The moving end of a cable chain has to travel with a gantry's saddle plate. This part connects the two.
- Saddle: a plate edge 10 mm thick with two M4 threads, 68 mm apart, at mid-thickness. Take the front thread as datum.
- Chain end: 76 mm wide, its underside 24.5 mm above the threads, its centre 45 mm out from the plate's edge. It is held at two M5 holes 39 mm apart across the chain, 48 mm behind the datum.
- The chain end is fitted from above, with the saddle already in place.
- Load: the chain's own pull is a few newtons, but someone may lean on the outer edge with 50 N. It should then give less than 1 mm.
- The part must be earthed through its fixing.
- 150 a year, dry indoor use.

An angle does this: one leg flat on the saddle's edge, the other a shelf under the chain. It is laser-cut from 5052-H32, which bends well, and folded once.

The lean decides the thickness. On a shelf 84 mm long and 88 mm wide, 50 N at the edge gives 50 × 84³ / (3 × 70,000 × 469) = 0.3 mm in 4 mm sheet. The upright leg bends too, above its screws, and adds nearly as much. In 2 mm sheet both would be eight times as large.

The upright leg is 32 mm high, with two 4.5 mm holes 24.5 mm below the shelf's top. Two self-clinching M5 studs stand in the shelf, so the chain end drops on from above and needs only nuts. The outer corners are rounded at 3 mm. The sheet is tumbled and anodised. Anodising insulates, so toothed washers under the two M4 heads cut through it for the earth.

The model, in build123d:

```python
"""X chain bracket.

The origin is at the front end of the shelf's top, in the plane of the saddle's edge: 12 mm in front of the datum thread and 24.5 mm above it.
The shelf reaches out along -x; y runs to the back and z up.
"""

import math
from collections import namedtuple
from types import SimpleNamespace as Sizes
from build123d import *

UP, DOWN, RIGHT, LEFT, BACK, FRONT = (0, 0, 1), (0, 0, -1), (1, 0, 0), (-1, 0, 0), (0, 1, 0), (0, -1, 0)
PITCH = {3: 0.5, 4: 0.7, 5: 0.8, 6: 1}
CLEARANCE = {3: 3.4, 4: 4.5, 5: 5.5, 6: 6.6}  # ISO 273, medium
COUNTERBORE = {3: 6, 4: 8, 5: 9.5, 6: 11}
DOWEL_MOUTH = 0.3  # chamfer on dowel holes and slots
Holes = namedtuple("Holes", "name kind size way points depth sink through")


def tapped(name, size, depth, way, points, through=False):
    return Holes(name, "tapped", size, way, points, depth, 0, through)


def clear(name, size, depth, way, points, sink=0):
    return Holes(name, "clear", size, way, points, depth, sink, True)


def plain(name, size, depth, way, points):
    return Holes(name, "plain", size, way, points, depth, 0, True)


def pilot(holes):
    """Diameter and full depth of the drill that makes these holes."""
    if holes.kind == "tapped":
        return holes.size - PITCH[holes.size], holes.depth + (0 if holes.through else 3 * PITCH[holes.size])
    if holes.kind == "reamed":
        return holes.size - 0.2, holes.depth + (0 if holes.through else 1)
    return CLEARANCE[holes.size] if holes.kind == "clear" else holes.size, holes.depth


def both(size, about=0):
    return about - size, about + size


def rectangle(a0, a1, b0, b1, r=0):
    return [(a0, b0, r), (a1, b0, r), (a1, b1, r), (a0, b1, r)]


def inset(line, distance):
    """The same open line, moved to its left."""
    normals = [(Vector(b) - Vector(a)).normalized().rotate(Axis.Z, 90) for a, b in zip(line, line[1:])]
    pairs = zip([normals[0], *normals], [*normals, normals[-1]])
    return [tuple(Vector(p) + (m + n) * (distance / (1 + m.dot(n))))[:2] for p, (m, n) in zip(line, pairs)]


FLOOR = 4.5  # of the base's sensor channel
RETAINER_SPIGOT = 2.7
RETAINER_GAP = 0.7  # under its flange, so that the screws' force goes through the outer rings
PAIR_SUNK = RETAINER_SPIGOT - RETAINER_GAP
NUT_FLOAT = 0.5  # its bore in the slider is this much wider, so that the screw centres it
FLAG_AT = 20
FLAG_L = 30
HOME_OFFSET = 50
TRIP = 1.5  # the limits switch this far past the stroke, which leaves 26.5 (X), 17.5 (Y) and 4.5 (Z) to stop in
TIE = Sizes(seat=4, tab=2, screw=7.5, band=3.6, pitch=120)  # cable tie on its mount
WIDE = Sizes(
    half=67.5, wall_h=49, slot_z=13, cover_top=75, cover_t=2.2, cover_half=56, cover_screws=27,
    channel=19, ledge=12, bed=18, shoulder=2.5, rail_y=38.5, sensor_y=0,
    rail=Sizes(w=15, h=12.5, length=680, pitch=60, holes=12, screw=4, sink=5.3, head=7.5),  # EGR15U rail
    block=Sizes(w=34, h=24, gap=4.5, length=56.8, steel=39.8, at=both(33, 8), holes=(13, 13), screw=4, depth=6),  # EGH15CA
    nut=Sizes(d=28, length=57, flange=48, flats=40, flange_t=10, circle=38, screw=5),  # SFU1610, DIN 69051 form B
    screw=Sizes(d=16, lead=10, journal=12, tail=10, drive=10, tip=-31, spacer=13, square=19),
    fixed=(12, 28, 8), floating=(10, 26, 8),  # bearings 7001 and 6000
    seat_at=0, seat_l=30, support_l=30, seat_y=38.5, seat_screws=(7, 23), seat_dowel=15, seat_grip=40,
    bumper=Sizes(d=16, h=7, stud=4, y=31.5, z=52),
    slider=Sizes(length=150, half=69, ear=58, top=78, wing=51, holes=(62.5, 63.5), screw=6,
                 body=55.5, keel=20.5, deck=61, ribs=(39, 44), rib_top=66, recess=20, grip=11),
)
SLIM = Sizes(
    half=51, wall_h=39, slot_z=15, cover_top=62, cover_t=2, cover_half=41, cover_screws=19.5,
    channel=13, ledge=9, bed=9, shoulder=1.5, rail_y=27.5, sensor_y=-2,
    rail=Sizes(w=12, h=8, length=220, pitch=25, holes=9, screw=3, sink=4.5, head=6),  # MGN12 rail
    block=Sizes(w=27, h=13, gap=3, length=45.4, steel=32.4, at=(0,), holes=(10, 10), screw=3, depth=3.5),  # MGN12H
    nut=Sizes(d=24, length=31, flange=40, flats=30, flange_t=10, circle=32, screw=4),  # SFS1205
    screw=Sizes(d=12, lead=5, journal=10, tail=8, drive=8, tip=8, spacer=8, square=16),
    fixed=(10, 26, 8), floating=(8, 22, 7),  # bearings 7000 and 608
    seat_at=37, seat_l=24, support_l=12, seat_y=26, seat_screws=(7,), seat_dowel=18, seat_grip=41.5,
    bumper=Sizes(d=12, h=4, stud=3, y=26, z=47),
    slider=Sizes(length=83, half=51, ear=42, top=64, wing=43, holes=(31, 46.5), screw=5,
                 body=41.5, keel=13.5, deck=51, ribs=(0, 33), rib_top=57.5, recess=15, grip=22),
)
for size in (WIDE, SLIM):
    size.datum = size.rail_y + size.rail.w / 2
    size.block_top = size.bed + size.block.h
    size.keel = (size.block.w / 2 - size.rail_y, size.slider.keel)  # its first side is the datum for the blocks of the master rail
    size.tie_y = 5.5 - size.channel
    size.seat_top = size.cover_top - size.cover_t
    size.nut_face = size.slider.recess - size.slider.length / 2
    size.nut_bore = size.nut.d + NUT_FLOAT
    size.nut_screws = [(y, z) for y in both(size.nut.circle / 8 ** 0.5) for z in both(size.nut.circle / 8 ** 0.5)]
    size.block_screws = [(at + x, y + dy) for at in size.block.at for x in both(size.block.holes[0])
                         for y in both(size.rail_y) for dy in both(size.block.holes[1])]
WIDE.mouth, WIDE.into, WIDE.pair_at = WIDE.seat_l, LEFT, WIDE.seat_l - PAIR_SUNK - 2 * WIDE.fixed[2]
SLIM.mouth, SLIM.into, SLIM.pair_at = 0, RIGHT, SLIM.seat_at + PAIR_SUNK
WIDE.roof = [(WIDE.cover_half, 66), (41, WIDE.cover_top)]
SLIM.roof = [(SLIM.cover_half, 56.5), (31, SLIM.cover_top)]
WIDE.cover = [(40.5, WIDE.seat_top, 3), (54, 64.8, 1), (54, 63, 0.5), (WIDE.cover_half, 63, 0.5), (*WIDE.roof[0], 3), (*WIDE.roof[1], 5),
              (32.5, WIDE.cover_top), (32, WIDE.cover_top - 0.5), (22.5, WIDE.cover_top - 0.5), (22, WIDE.cover_top)]
SLIM.cover = [(30.5, SLIM.seat_top, 3), (39, 55.3, 1), (39, 53, 0.5), (SLIM.cover_half, 53, 0.5), (*SLIM.roof[0], 3), (*SLIM.roof[1], 5),
              (24.8, SLIM.cover_top), (24, SLIM.cover_top - 0.4), (23.2, SLIM.cover_top)]
WIDE.cover_face, SLIM.cover_face = WIDE.cover_top - 0.5, SLIM.cover_top
Z_BOLT_ROW = 18
END_PLATE_T, PLATE_T, BRACKET_T, ADAPTER_T = 2, 10, 12, 20
SADDLE_Y, BEAM_X, BEAM_Y, BEAM_Z, CARRIAGE_X, COLUMN_Z, TOOL_Z = 412, 14, 420, 208, 405, 429, 274.5
COLUMN_Y = BEAM_Y - WIDE.slider.top - ADAPTER_T
X = Sizes(name="X", size=WIDE, length=780, on="base", moves="beam", stroke=500, way=BACK, speed=500, torque=1.27, lead_hole=45)
Y = Sizes(name="Y", size=WIDE, length=762, on="beam", moves="carriage", stroke=500, way=RIGHT, speed=500, torque=1.27, lead_hole=84)
Z = Sizes(name="Z", size=SLIM, length=326, on="carriage", moves="tool slide", stroke=150, way=UP, speed=250, torque=0.64, lead_hole=72)
X.frame = Plane((0, END_PLATE_T + X.length, 0), FRONT, UP)
Y.frame = Plane((BEAM_X, BEAM_Y, BEAM_Z), RIGHT, FRONT)
Z.frame = Plane((CARRIAGE_X, COLUMN_Y, COLUMN_Z), DOWN, FRONT)
X.slider_at, Y.slider_at, Z.slider_at = END_PLATE_T + X.length - SADDLE_Y, CARRIAGE_X - BEAM_X, COLUMN_Z - TOOL_Z
for axis in (X, Y, Z):
    axis.support_at = axis.length - axis.size.support_l
    axis.middle = (axis.size.seat_at + axis.size.seat_l + axis.support_at) / 2
    axis.rail_at = axis.middle + sum(axis.size.block.at) / 2  # the blocks stand clear of the ball nut's flange
    to_bumper = axis.support_at - axis.middle - axis.size.bumper.h - axis.size.slider.length / 2  # 28, 19 and 6 more than half the stroke
    axis.range = sorted((end - axis.slider_at) * axis.frame.x_dir.dot(Vector(axis.way)) for end in both(to_bumper, axis.middle))
    near, far = both(axis.stroke / 2 + FLAG_L / 2 + TRIP, axis.middle + FLAG_AT)
    axis.sensors = (near, near + HOME_OFFSET, far)
    axis.ties = [Plane((x, axis.size.tie_y, FLOOR), RIGHT, UP) for x in range(int(near) + 2 * HOME_OFFSET, int(far) - HOME_OFFSET, TIE.pitch)]
LEAD_HOLE = 16
GROMMET_Z = 32
WALL_RECESS = 0.6
THICK = 2
STOUT = 4
SADDLE_W = 144
SADDLE_TOP = WIDE.slider.top + PLATE_T
BRACKET_ARM = 260  # behind the beam
BEAM_RISE = BEAM_Z - SADDLE_TOP
GUSSET_X = 37
BOX_HALF = GUSSET_X + BRACKET_T / 2
BOX_Y = BEAM_Y + BRACKET_T
RIB = Sizes(t=16, deep=68, end=BRACKET_ARM - 10, screws=(-20, 20, 66, 130, 185, 240), key_hole=12)
BOX_H = BEAM_RISE - RIB.t / 2
LEAD_PASS = LEAD_HOLE + 6
RIB.notch = both(LEAD_PASS / 2, BEAM_X + Y.lead_hole)
RIB.outline = [(-BOX_HALF, 0), (RIB.notch[0], 0), (RIB.notch[0], 21, 7), (RIB.notch[1], 21, 7), (RIB.notch[1], 0), (RIB.end, 0), (RIB.end, 22, 5),
               (RIB.notch[1], RIB.deep, 10), (-BOX_HALF, RIB.deep, 5)]
RIB.at = Vector(0, BOX_Y, SADDLE_TOP + BOX_H)
CHAIN = Sizes(pitch=37, high=37, inside=25, side=9.5, leaf=4.6, play=0.2, bend=45, pin=8, cap=14, cap_t=1.2, end=50, floor=4, stud_x=37,
              clamp=(21, 29), clamp_groove=1.5)
X_CHAIN = Sizes(axis=X, wide=57, links=16, reach=74, rise=105.5, frame=Plane((-117, 453, THICK + CHAIN.high / 2), FRONT, UP))
Y_CHAIN = Sizes(axis=Y, wide=38, links=25, reach=366, rise=100, frame=Plane((18, 463, 289), RIGHT, UP))
for chain in (X_CHAIN, Y_CHAIN):
    chain.stud_y = both(chain.wide / 2 - 9)
    chain.fixed_studs, chain.moving_studs = (
        [chain.frame.from_local_coords((x, y, z - CHAIN.high / 2)) for y in chain.stud_y]
        for x, z in ((-CHAIN.stud_x, 0), (chain.reach - CHAIN.stud_x, chain.rise)))
POWER = 6.5
ENCODER = 6
BRAKE = 4
TRUNK = 4.5
EARTH = 3.6
SPARE = 4
Wire = namedtuple("Wire", "d X Y", defaults=[None])
Y_ENCODER, Y_POWER, Y_SENSORS = Wire(ENCODER, -25), Wire(POWER, -18), Wire(TRUNK, 21)
Z_POWER, Z_BRAKE, Z_ENCODER, Z_SENSORS = Wire(POWER, -11, 14.5), Wire(BRAKE, -5, 8.5), Wire(ENCODER, 0.5, 3), Wire(TRUNK, 6.5, -3)
BOND = Wire(EARTH, 25.8, -16.8)
TOOL_LANES = [Wire(SPARE, 11.5, -8), Wire(SPARE, 16, -12.5)]  # kept free for the lead and the hose of the user's tool
Y_CHAIN.wires = [Z_POWER, Z_BRAKE, Z_ENCODER, Z_SENSORS, *TOOL_LANES, BOND]
X_CHAIN.wires = [Y_ENCODER, Y_POWER, Y_SENSORS, *Y_CHAIN.wires]
X_DRIVER = Sizes(at=Vector(-SADDLE_W / 2, 356, X_CHAIN.moving_studs[0].Z), length=88, line=[(0, -32), (0, 0), (-84, 0)], screws=(12, 80))
Y_DRIVER = Sizes(at=Vector(CARRIAGE_X, COLUMN_Y, Y_CHAIN.moving_studs[0].Z - STOUT), line=[(0, 57), (0, 0), (168, 0)], screws=(20, 40),
                 plan=[(-SLIM.half, 0), (SLIM.half, 0), (SLIM.half, 10), (-22, 168, 5), (-74, 168, 5), (-74, 110, 5), (-SLIM.half, 10)])  # shelf
SHELF = Plane(Y_DRIVER.at + (0, 10, 0), Vector(BACK).rotate(Axis.Z, 15), DOWN)
*SHELF_TIES, Z.connector = [Plane(SHELF.location * Pos(x, 0, 0)) for x in (22, 52, 92)]
Y.connector = Plane(RIB.at + (62, 15, RIB.t), LEFT, UP)
X.earth = Plane((WALL_RECESS - WIDE.half, 698, GROMMET_Z), FRONT, LEFT)
Y.earth = Plane((330, BEAM_Y, BEAM_Z - WIDE.rail_y), LEFT, BACK)
Z.earth = Plane((CARRIAGE_X - 30, COLUMN_Y, COLUMN_Z - 30), LEFT, BACK)


def sketch(corners, plane=Plane.XY):
    """A closed outline; a corner's third number is its radius."""
    with BuildSketch(plane) as outline:
        Polygon(*[corner[:2] for corner in corners], align=None)
        for radius in sorted({corner[2] for corner in corners if corner[2:] and corner[2]}):
            spots = [corner[:2] for corner in corners if corner[2:] == (radius,)]
            fillet([v for v in outline.vertices() if any(math.dist((v.X, v.Y), spot) < 1e-4 for spot in spots)], radius)
    return outline.sketch


def turns_left(line):
    return [(Vector(b) - Vector(a)).cross(Vector(c) - Vector(b)).Z > 0 for a, b, c in zip(line, line[1:], line[2:])]


def folded(line, t):
    """Section of a sheet that lies to the left of the line."""
    sides = [[side[0], *[(*p, 2 * t if left == outside else t) for p, left in zip(side[1:-1], turns_left(line))], side[-1]]
             for side, outside in ((line, True), (inset(line, t), False))]
    return sides[0] + sides[1][::-1]


def facing(point, way):
    return Plane(point, z_dir=way).location


def turned(profile, mode=Mode.ADD):
    """(radius, z) revolved about z."""
    revolve(sketch(profile, Plane.XZ), Axis.Z, mode=mode)


def slot_outline(slot, stock=0):
    a, b = map(Vector, slot.points)
    with BuildSketch(Plane((a + b) / 2, b - a, slot.way)) as outline:
        SlotCenterToCenter((b - a).length, slot.size - 2 * stock)
    return outline.sketch


def drill(rows):
    for holes in rows:
        if holes.kind == "slot":
            extrude(slot_outline(holes), holes.depth, mode=Mode.SUBTRACT)
            extrude(slot_outline(holes, -DOWEL_MOUTH), DOWEL_MOUTH, taper=45, mode=Mode.SUBTRACT)
            continue
        d, depth = pilot(holes)
        r = holes.size / 2 if holes.kind in ("tapped", "reamed") else d / 2
        mouth = [(COUNTERBORE[holes.size] / 2, 0), (COUNTERBORE[holes.size] / 2, holes.sink), (r, holes.sink)] if holes.sink else [(r, 0)]
        if holes.kind == "reamed":
            mouth = [(r + DOWEL_MOUTH, 0), (r, DOWEL_MOUTH)]
        end = [(0, depth)] if holes.through else [(d / 2, holes.depth), (d / 2, depth), (0, depth + 0.3 * d)]
        with BuildPart(mode=Mode.PRIVATE) as cutter:
            turned([(0, 0), *mouth, (r, holes.depth), *end])
        with Locations(*[facing(point, holes.way) for point in holes.points]):
            add(cutter.part, mode=Mode.SUBTRACT)


def on_top(z, points):
    return [(x, y, z) for x, y in points]


def tie_screws(ties, origin=(0, 0, 0)):
    return [tuple(tie.origin + tie.x_dir * TIE.screw - Vector(origin)) for tie in ties]


X_DRIVER.studs = [tuple(p - X_DRIVER.at)[:2] for p in X_CHAIN.moving_studs]
Y_DRIVER.studs = [tuple(p - Y_DRIVER.at)[:2] for p in Y_CHAIN.moving_studs]
X_DRIVER.holes = [clear("saddle", 4, STOUT, RIGHT, [(-STOUT, y, SADDLE_TOP - PLATE_T / 2 - X_DRIVER.at.Z) for y in X_DRIVER.screws]),
                  plain("studs", 5, STOUT, UP, on_top(-STOUT, X_DRIVER.studs))]
Y_DRIVER.holes = [clear("Z base", 5, STOUT, FRONT, [(x, STOUT, COLUMN_Z - down - Y_DRIVER.at.Z) for down in Y_DRIVER.screws for x in both(Z_BOLT_ROW)]),
                  plain("studs", 5, STOUT, UP, on_top(0, Y_DRIVER.studs)),
                  clear("earth", 5, STOUT, BACK, [tuple(Z.earth.origin - Y_DRIVER.at)]),
                  tapped("cable ties", 3, STOUT, UP, tie_screws([*SHELF_TIES, Z.connector], Y_DRIVER.at), True)]
BLUNT = 3
X_DRIVER.corners = [(X_DRIVER.line[end][0], y, X_DRIVER.line[end][1], BLUNT) for end, y, _ in rectangle(0, -1, 0, X_DRIVER.length)]
Y_DRIVER.corners = [(x, *Y_DRIVER.line[0], BLUNT) for x in both(SLIM.half)]


def round_corners(sheet, corners):
    spots = [Vector(corner[:3]) for corner in corners if corner[3:]]
    fillet([min((edge for edge in sheet.edges() if edge.distance_to(spot) < 1e-4), key=lambda edge: edge.length) for spot in spots], BLUNT)


with BuildPart() as bracket:
    extrude(sketch(folded(X_DRIVER.line, STOUT), Plane.XZ), -X_DRIVER.length)
    round_corners(bracket, X_DRIVER.corners)
    drill(X_DRIVER.holes)

result = bracket.part
```
